Two knobs on a laboratory shaker's sloped panel set time and speed by turning, and start and stop by a push. 6,000 are needed a year. Heights are from the panel's face.

- Encoder shaft: 6 mm across, ending at 12 mm. From 5 mm up it has a flat 1.5 mm from its axis.
- A nut on the panel, 11.5 mm over its corners and 2 mm high, must be hidden, along with an 18 mm opening in the panel's film.
- A push moves the shaft in by 0.5 mm with up to 6 N. Turning takes up to 12 N mm.
- The knobs stand 82 mm apart and are used with gloved, wet fingers.
- The knob's angle must show, and it must stay on without tools or screws.

Wet gloves and a hidden 18 mm opening both ask for a fairly wide knob. At 29 mm across the base, 12 N mm takes under 1 N at the fingers. Even if wet gloves bring the friction down to 0.1, a pinch of 5 N between two fingers turns the knob: at the 27 mm top it needs 12 / (27 x 0.1) = 4.4 N. The 24 notches round the edge are less than 0.2 mm deep and add little to that grip.

It is moulded in ABS with 2 mm walls and roof. The outside narrows to 27 mm at the top, so it draws freely from the mould. The hollow inside clears the nut.

A socket hangs from the roof, 6.8 mm deep, with a flat to match the shaft. The shaft's end meets the roof 10.5 mm above the knob's rim, so the rim stands 1.5 mm off the panel and stays clear of it at full push. Four small ribs make the socket 0.2 mm tight across the shaft. They crush as the knob is pushed on, which takes up the tolerance of both parts. The ribs stop 0.8 mm short of the mouth, so the shaft finds its way in.

The pointer is a groove 0.4 mm deep.

The model, in CadQuery:

```python
"""Knob. z = 0 is its rim, 1.5 mm above the panel's face, and z points away from the panel."""

import math
import cadquery as cq

CORE_DRAFT = 0.6
KNOB_D = 29
KNOB_TOP_D = 27
KNOB_H = 12.5
KNOB_WALL = 2


def both(x, *ys):
    return [(side * x, y) for y in ys for side in (-1, 1)]


def polar(r, angle):
    return r * math.cos(math.radians(angle)), r * math.sin(math.radians(angle))


roof, socket = KNOB_H - KNOB_WALL, 6.8
knob = (
    cq.Workplane("XZ")
    .polyline(
        [
            (0, roof - socket),
            (4.5, roof - socket),
            (4.7, roof),
            (KNOB_TOP_D / 2 - KNOB_WALL + 0.2, roof),
            (KNOB_D / 2 - KNOB_WALL, 0),
            (KNOB_D / 2, 0),
            (KNOB_TOP_D / 2, KNOB_H),
            (0, KNOB_H),
        ]
    )
    .close()
    .revolve(360, (0, 0, 0), (0, 1, 0))
    .edges(">Z")
    .fillet(1)
)

# socket for the 6 mm D-shaft
flat = math.sqrt(3.15**2 - 1.65**2)
shaft = (
    cq.Workplane("XY", origin=(0, 0, roof - socket))
    .moveTo(-flat, 1.65)
    .threePointArc((0, -3.15), (flat, 1.65))
    .close()
    .extrude(socket, taper=CORE_DRAFT)
)
knob = knob.cut(shaft)

# crush ribs, 0.2 tight across the shaft
ribs = (
    cq.Workplane("XY", origin=(0, 0, roof))
    .pushPoints([*both(1.5, 1.9), polar(3.4, 220), polar(3.4, 320)])
    .circle(0.5)
    .extrude(-(socket - 0.8))
)
knob = knob.union(ribs)

# grip notches
notch = cq.Solid.makeCone(0.3, 1, 4, cq.Vector(0, 0, KNOB_H + 0.5 - 4), cq.Vector(0, 0, 1))
notches = (
    cq.Workplane("XY")
    .polarArray(KNOB_TOP_D / 2 + 0.65, 7.5, 360, 24)
    .eachpoint(lambda loc: notch.moved(loc))
)
knob = knob.cut(notches)

# pointer line
pointer = (
    cq.Workplane("XY", origin=(0, 0, KNOB_H))
    .center(0, 7.5)
    .slot2D(9, 1.1, 90)
    .extrude(-0.4)
)
knob = knob.cut(pointer)

result = knob
```
